The lower plate of an octocopter's box frame; the upper one lies 46 mm above. Positions: x from the centreline, y aft of the rotors' centre.

- Arm roots at 45° stand on 40 x 10 mm blocks, centred at x ±83, y −181 and ±52, −150; ±119, 181 and ±88, 150. M4 screws sit 32 mm apart in each. A root brings 61 N m: 1.25 kN of pull in this plate.
- Tanks rest on it from x ±55 outward, y −105 to 110.
- The engine needs x ±90 free behind y 187; its mounts reach y 275.
- Payload hangers below, M3 at x ±61 and ±77, y −200 and 0: 50 N each.
- Walls, 3 mm thick, fixed to the upper plate, locate at x ±51.5 and ±114 and y −98.5, but must lift out.
- Petrol, rain.
- The exhaust header passes about 32 mm below the plate, at x 33, y 129. A spill dam on top, bedded in sealant behind the tanks and screwed on at x ±54, y 124 and x ±128, y 118, keeps petrol off it.
- Anchors of the tanks' straps below, M3 at x ±126, y −7 and 25, with flush heads under the tanks.
- M3 screws also hold eight motor controllers, fuse, battery link, ignition, the posts to the upper plate, and the nose and cowl that cover the box.
- 100 a year.

The box turns arm bending into pull, so a thin flat sheet is enough. I rout it from 3 mm phenolic laminate: light, unharmed by petrol, and cut with all its holes without a special tool.

Across one block, less its two screw holes, 31 x 3 = 93 mm² carry 1.25 kN, or 13 MPa.

The outline is 272 mm wide and 525 mm long. It tapers at the front and ends in two prongs, 46 mm wide, beside the 180 mm engine bay.

Four windows, 46 x 80 mm, under the tanks save about 60 g. The hangers' screws are countersunk, since a tank stands on some of them.

The walls' tabs sit in pockets 2 mm deep. The 1 mm floor keeps the underside closed, and the tabs stay dry, so the upper plate lifts off with its walls.

Rows of 3.4 mm holes hold the electronics from below. Larger ones take switches and connectors.

Above the exhaust header the plate stays whole. Even a slot of 12 x 6 mm at x 37, y 130 would open right over it, and only the spill dam's sealant would keep petrol from dripping through onto hot metal.

The part in FreeCAD (millimetres):

```python
"""Belly plate."""

import math

import FreeCAD as App
import Part
from FreeCAD import Vector

ARM_Z = 455  # middle of roots and branches above the floor
FRONT_FORK, REAR_FORK = (234, -332), (270, 332)
CLEAR = {2.5: 2.9, 3: 3.4, 4: 4.5, 5: 5.5}
BOND = 0.15  # glue line, a side; here it only shifts the nose's screws outward
BLOCK_AT = (214, 258)
BLOCK_SCREW_Y = 16
PLATE_T = 3
BAY_X, BAY_Y, PRONG_END = 90, 187, 287  # the engine hangs between two prongs
BELLY_OUTLINE = [(62, -238), (84, -213), (136, -138), (136, PRONG_END), (BAY_X, PRONG_END), (BAY_X, BAY_Y), (45, BAY_Y), (45, 164)]
TANK_WINDOWS, TANK_WINDOW_X, TANK_WINDOW = (-55, 55), 92, (46, 80)
COLUMN = (38, 44)
PRONG_POST, BAY_POST = (100, 279), (54, 175)
TAB_LENGTH = 24
ESC_X = 27
ESC_ROWS = (-66, -22, 22, 66)
ESC_SCREW = 15
SWITCH_AT = (110, -120)
STOP_AT = (108, -141)
PAYLOAD_SOCKETS = [(0, -190), (26, -186)]
FUSE_AT = (0, -215)
FUSE_SCREW = 20
LINK_AT = (-94, -125)
LINK_SCREW = 21
LINK_PLUG = (30, 13)
DAM_SCREWS, DRAIN_AT = [(54, 124), (128, 118)], (91, 174)
DRAIN_D = 5
DUCT_WALL, FAN_WALL, PRONG_WALL = ((51.5, 1), 90, 196, (-32, 32)), ((0, -98.5), 0, 106, (-34, 34)), ((114, 244), 90, 76, (-20, 20))
SEAT_DEPTH = 2
LUG_X = 128
CHIN_LUG = (70, -220)
NOSE_LUG, COWL_LUGS = (LUG_X + BOND, -122), [(LUG_X, 140), (LUG_X, 270)]  # the nose's flanks come out thinner than the cowl's
STRAP_Y = 9
ANCHOR_X, ANCHOR_SCREW = 126, 16
IGNITION_AT, IGNITION_SCREW = (127, 239), 8
RAIL_X = 69
HANGER_Y = (-200, 0)
HANGER_SCREW = 8


def both(points):
    """Points of the left side, followed by their mirror images."""
    return [*points, *[(-x, *rest) for x, *rest in reversed(points)]]


def corners(x, y):
    return [(x, y), (-x, y), (-x, -y), (x, -y)]


def outline(points, radius):
    """A polygon's face with rounded corners."""
    points = [Vector(x, y, 0) for x, y in points]
    arcs = []
    for i, corner in enumerate(points):
        back = (points[i - 1] - corner).normalize()
        ahead = (points[(i + 1) % len(points)] - corner).normalize()
        half = back.getAngle(ahead) / 2
        reach = radius / math.tan(half)
        middle = corner + (back + ahead).normalize() * (radius / math.sin(half) - radius)
        arcs.append((corner + back * reach, middle, corner + ahead * reach))
    edges = []
    for i, arc in enumerate(arcs):
        edges.append(Part.Arc(*arc).toShape())
        edges.append(Part.LineSegment(arc[2], arcs[(i + 1) % len(arcs)][0]).toShape())
    return Part.Face(Part.Wire(edges))


def along_z(face, start, end):
    return face.translated(Vector(0, 0, start)).extrude(Vector(0, 0, end - start))


def holes(points, z, d, depth):
    """Holes that go up from z."""
    return [Part.makeCylinder(d / 2, depth, Vector(x, y, z)) for x, y in points]


def slot(length, width, at=(0, 0)):
    r = width / 2
    c = length / 2 - r
    edges = [
        Part.LineSegment(Vector(-c, -r, 0), Vector(c, -r, 0)).toShape(),
        Part.Arc(Vector(c, -r, 0), Vector(c + r, 0, 0), Vector(c, r, 0)).toShape(),
        Part.LineSegment(Vector(c, r, 0), Vector(-c, r, 0)).toShape(),
        Part.Arc(Vector(-c, r, 0), Vector(-c - r, 0, 0), Vector(-c, -r, 0)).toShape(),
    ]
    return Part.Face(Part.Wire(edges)).translated(Vector(*at, 0))


def window(size, at, radius):
    return outline([(at[0] + x, at[1] + y) for x, y in corners(size[0] / 2, size[1] / 2)], radius)


def frame(x, y, z, turn):
    return App.Placement(Vector(x, y, z), App.Rotation(Vector(0, 0, 1), turn))


def spot(frame, x=0, y=0, z=0):
    return frame.multVec(Vector(x, y, z))


ROOTS = {"front right": frame(-FRONT_FORK[0], FRONT_FORK[1], ARM_Z, -135), "rear right": frame(-REAR_FORK[0], REAR_FORK[1], ARM_Z, 135),
         "rear left": frame(*REAR_FORK, ARM_Z, 45), "front left": frame(*FRONT_FORK, ARM_Z, -45)}
BLOCK_SCREWS = [tuple(spot(root, -s, y))[:2] for root in ROOTS.values() for s in BLOCK_AT for y in (-BLOCK_SCREW_Y, BLOCK_SCREW_Y)]
ESC_SCREWS = [(x + dx, y) for y in ESC_ROWS for x in (ESC_X, -ESC_X) for dx in (-ESC_SCREW, ESC_SCREW)]
WALLS = {name: [(frame(side * x, y, 0, turn), places) for side in ((1, -1) if x else (1,))]
         for name, ((x, y), turn, _, places) in (("Duct wall", DUCT_WALL), ("Fan wall", FAN_WALL), ("Prong wall", PRONG_WALL))}
BATTERY_LINE_SCREWS = [(x + side * screw, y) for (x, y), screw in ((FUSE_AT, FUSE_SCREW), (LINK_AT, LINK_SCREW)) for side in (1, -1)]
HANGER_SCREWS = [(x + dx, y) for y in HANGER_Y for x in (RAIL_X, -RAIL_X) for dx in (-HANGER_SCREW, HANGER_SCREW)]
ANCHOR_SCREWS = both([(ANCHOR_X, STRAP_Y + dy) for dy in (-ANCHOR_SCREW, ANCHOR_SCREW)])
IGNITION_SCREWS = [(IGNITION_AT[0], IGNITION_AT[1] + y) for y in (-IGNITION_SCREW, IGNITION_SCREW)]
COVER_SCREWS = both([NOSE_LUG, *COWL_LUGS])


def countersunk(points, z, d):
    profile = [(0, -PLATE_T), (CLEAR[d] / 2, -PLATE_T), (CLEAR[d] / 2, CLEAR[d] / 2 - 1.12 * d), (1.12 * d, 0), (0, 0), (0, -PLATE_T)]
    face = Part.Face(Part.makePolygon([Vector(r, 0, h) for r, h in profile]))
    screw = face.revolve(Vector(0, 0, 0), Vector(0, 0, 1), 360)
    return [screw.translated(Vector(x, y, z)) for x, y in points]


def wall_slots(low):
    """For the shear walls' tabs."""
    return [along_z(slot(TAB_LENGTH + 3.4, PLATE_T + 0.2, (x, 0)).transformed(at.toMatrix()), low, PLATE_T)
            for some in WALLS.values() for at, places in some for x in places]


plate = along_z(outline(both(BELLY_OUTLINE), 6), 0, PLATE_T)
cuts = [along_z(window(TANK_WINDOW, (x, y), 12), 0, PLATE_T) for x, y in both([(TANK_WINDOW_X, y) for y in TANK_WINDOWS])]
cuts += holes([DRAIN_AT], 0, DRAIN_D, PLATE_T)
cuts += holes(BLOCK_SCREWS, 0, CLEAR[4], PLATE_T)
cuts += holes([*ESC_SCREWS, *BATTERY_LINE_SCREWS, *corners(*COLUMN), *both([PRONG_POST, BAY_POST, CHIN_LUG, *DAM_SCREWS]), *COVER_SCREWS, *IGNITION_SCREWS], 0, CLEAR[3], PLATE_T)
cuts += holes([SWITCH_AT], 0, 7.2, PLATE_T)
cuts += holes([STOP_AT, *PAYLOAD_SOCKETS], 0, 12.2, PLATE_T)
cuts += wall_slots(PLATE_T - SEAT_DEPTH)
cuts.append(along_z(window([size + 2 for size in LINK_PLUG], LINK_AT, 3.5), 0, PLATE_T))
cuts += countersunk([*HANGER_SCREWS, *ANCHOR_SCREWS], PLATE_T, 3)

result = plate.cut(cuts)
Part.show(result)
```
